At each end of a robot's floor track, two box beams of 101.6 × 127 mm with a 6.35 mm wall need closing, and each closure must also carry a removable buffer plate; that makes 600 a year. Measured from the beam's middle, the buffer plate has four 11 mm holes at ±28 mm across and ±38 mm in height, and in a runaway its buffer is pushed away from the track with up to 6 kN, 134 mm up. The guide rail ends flush with the beam, with its underside 81 mm up; the buffer plate must stand at least 15 mm clear of it, and once that is off, runner blocks must slide out freely with their undersides 87 mm up.

This is a flat job, so I cut it by laser from S235 plate, which welds straight onto the beam. At 110 × 140 mm it stands out 4.2 mm at the sides and 6.5 mm above and below, a ledge for a fillet weld all round. Its top edge is 70 mm up, 11 mm below the rail, so the blocks pass over it.

The thickness of 19.05 mm does two jobs. It holds the buffer plate 19 mm off the rail's end, and it gives the four M10 screws about 1.7 diameters of engagement. With 6 kN at 134 mm, the buffer plate tips about its lower edge, 70 mm below the middle. The moment is 6 × 204 = 1,224 N m, and each upper screw takes about 5.2 kN, which is light for an M10. The threads run through, so they are simple to tap, and paint is masked off them.

The part in CadQuery (millimetres):

```python
"""End plate. The origin lies in line with the beam's middle, on the face that carries the buffer plate; x runs across, y up and z toward the beam."""

import cadquery as cq

END_PLATE, END_BOLTS = (110, 140, 19.05), (28, 38)  # it closes the beam and ends below the rail

result = (
    cq.Workplane("XY")
    .box(*END_PLATE, centered=(True, True, False))
    .edges("|Z")
    .fillet(6)
    .faces(">Z")
    .workplane(origin=(0, 0, END_PLATE[2]))
    .rarray(2 * END_BOLTS[0], 2 * END_BOLTS[1], 2, 2)
    .hole(10)
)
```
